- Driving half of a two-piece gear that spins freely on a servo's slow output spindle.
- Datum: lower thrust face, z 0, on the axis, z up, in mm.
- Spindle: 1.47 across, fitted last and from above.
- Until then the gear stands alone on a plastic boss, top at z -0.05, 2.74 across, with a 90-degree countersink 2.3 wide. It must centre itself there.
- It carries a brass wheel: bore 3.6, from z 0.1 to 1.1, 43 N mm at stall.
- It drives a wheel of 30 teeth, module 0.3, 25 degrees, shift -0.15, at 6.3, from z 1.5 to 3.1, at a ratio of 2.5.
- The output gear lies above z 3.55 and may push down with 50 N.
- Greased, up to 960 rpm; 200,000 a year.

The ratio gives 12 teeth. At stall they carry 43 / 1.8 = 24 N over 1.6 mm of face, about 24 / (1.6 x 0.3 x 0.32) = 156 MPa, which brass C360 bears. It is turned from bar and hobbed over its whole length.

Below z 1.1 the teeth are turned down to 3.63 mm. They bite 0.03 mm into the wheel's bore, and the full teeth above form the shoulder it is pressed against.

The bore is 1.5 mm, 0.03 mm over the spindle. The root circle of 2.94 mm leaves 0.72 mm of metal round it. The upper end of the bore has a 0.3 mm countersink because the spindle arrives from there, unseen.

A cone 0.25 mm high under the lower face drops into the boss's countersink and centres the gear until then. Collars 2.74 mm across at both ends take the thrust and keep the teeth off their neighbours.

The model, in build123d:

```python
"""Free pinion."""

import math
from typing import NamedTuple
from build123d import *

LEAD_IN, SHORT_LEAD_IN = 0.3, 0.2  # the short one where a wall or a bearing has no more to spare


class Gear(NamedTuple):
    module: float
    teeth: int
    shift: float
    pressure_angle: float = 25  # teeth this stout keep the brass output wheel at about 0.6 of its yield in bending
    thinning: float = 0.012  # its share of the mesh's backlash, to which the bearings add their play
    addendum: float = 1.0
    dedendum: float = 1.25

    @property
    def pitch_d(self):
        return self.module * self.teeth

    @property
    def tip_d(self):
        return self.pitch_d + 2 * self.module * (self.addendum + self.shift)

    @property
    def root_d(self):
        return self.pitch_d - 2 * self.module * (self.dedendum - self.shift)


SHIFT = 0.15
LONG_ADDENDUM = 1.1  # it keeps the teeth in contact when the nylon case has swollen with damp
FREE_WHEEL = Gear(0.3, 32, -SHIFT, addendum=LONG_ADDENDUM)
FREE_PINION = Gear(0.3, 12, SHIFT)
PRESS = 0.03
COLLAR_H, TOOTH_BREAK = 0.1, 0.08  # thrust collars at the pinions' ends
SPINDLE_BORE = 1.5
PILOT_D, PILOT_H = 2.2, 0.25  # the cone that centres the free gear on the deck until the spindle comes


class Cluster(NamedTuple):
    """A brass wheel, pressed onto the turned-down teeth of its pinion."""

    wheel: Gear
    pinion: Gear
    face: float  # the wheel's thickness
    length: float  # the pinion's, over its collars
    seat_d: float  # the wheel's bore
    bore: float
    pilot: float = 0.0  # the height of a cone under the lower collar

    @property
    def collar_d(self):
        return self.pinion.root_d - 2 * COLLAR_H


FREE = Cluster(FREE_WHEEL, FREE_PINION, face=1.0, length=3.5, seat_d=3.6, bore=SPINDLE_BORE, pilot=PILOT_H)


def level(z):
    return Plane.XY.offset(z)


UNDERSIDE = -Plane.XY


def polar(radius, angle):
    return radius * math.cos(angle), radius * math.sin(angle)


def gear_outline(gear, plane=Plane.XY, root_r=0.0):
    """Involute teeth, the first of them on +x."""
    pressure = math.radians(gear.pressure_angle)
    base, tip, root = gear.pitch_d / 2 * math.cos(pressure), gear.tip_d / 2, gear.root_d / 2
    foot, pitch = max(base, root), 2 * math.pi / gear.teeth
    at_base = (math.pi / 2 + 2 * gear.shift * math.tan(pressure) - gear.thinning / gear.module) / gear.teeth + math.tan(pressure) - pressure

    def half_tooth(radius):
        roll = math.acos(min(base / radius, 1))
        return at_base - math.tan(roll) + roll

    with BuildLine(mode=Mode.PRIVATE) as tooth:
        for side in (-1, 1):
            ThreePointArc(*(polar(r, side * half_tooth(r)) for r in (foot, (foot + tip) / 2, tip)))
            if root < foot:
                Line(*(polar(r, side * half_tooth(foot)) for r in (root, foot)))
        ThreePointArc(*(polar(tip, k * half_tooth(tip)) for k in (-1, 0, 1)))
        ThreePointArc(*(polar(root, a) for a in (half_tooth(foot), pitch / 2, pitch - half_tooth(foot))))
    with BuildSketch(plane, mode=Mode.PRIVATE) as outline:
        make_face([edge.rotate(Axis.Z, 360 * k / gear.teeth) for k in range(gear.teeth) for edge in tooth.edges()])
        if root_r:
            fillet(outline.vertices().group_by(lambda corner: round(math.hypot(corner.X, corner.Y), 3))[0], root_r)
    return outline.sketch


def section(corners):
    """Half a section through the z axis, as (radius, z) corners."""
    with BuildSketch(Plane.XZ, mode=Mode.PRIVATE) as half:
        Polygon(*corners, align=None)
    return half.sketch


def pinion_blank(cluster):
    """Outside of the turned blank as (radius, z), upward: pilot, lower collar from z = 0, seat for the wheel, teeth, upper collar."""
    collar, seat, tip = cluster.collar_d / 2, (cluster.seat_d + PRESS) / 2, cluster.pinion.tip_d / 2
    shoulder, top = COLLAR_H + cluster.face, cluster.length - COLLAR_H
    pilot = [(PILOT_D / 2 - cluster.pilot, -cluster.pilot), (PILOT_D / 2, 0)] if cluster.pilot else []
    lower = [(collar, 0), (collar, COLLAR_H), (seat - TOOTH_BREAK, COLLAR_H), (seat, COLLAR_H + 2 * TOOTH_BREAK), (seat, shoulder)]
    return [*pilot, *lower, (tip, shoulder), (tip, top - SHORT_LEAD_IN), (tip - SHORT_LEAD_IN, top), (collar, top), (collar, cluster.length)]


cluster = FREE

with BuildPart() as pinion:
    revolve(section([(0, -cluster.pilot), *pinion_blank(cluster), (0, cluster.length)]), Axis.Z)
    extrude(gear_outline(cluster.pinion, level(-cluster.pilot)), cluster.pilot + cluster.length, mode=Mode.INTERSECT)
    with Locations(level(cluster.length) if cluster.pilot else UNDERSIDE):
        CounterSinkHole(cluster.bore / 2, cluster.bore / 2 + LEAD_IN, counter_sink_angle=90)

result = pinion.part
```
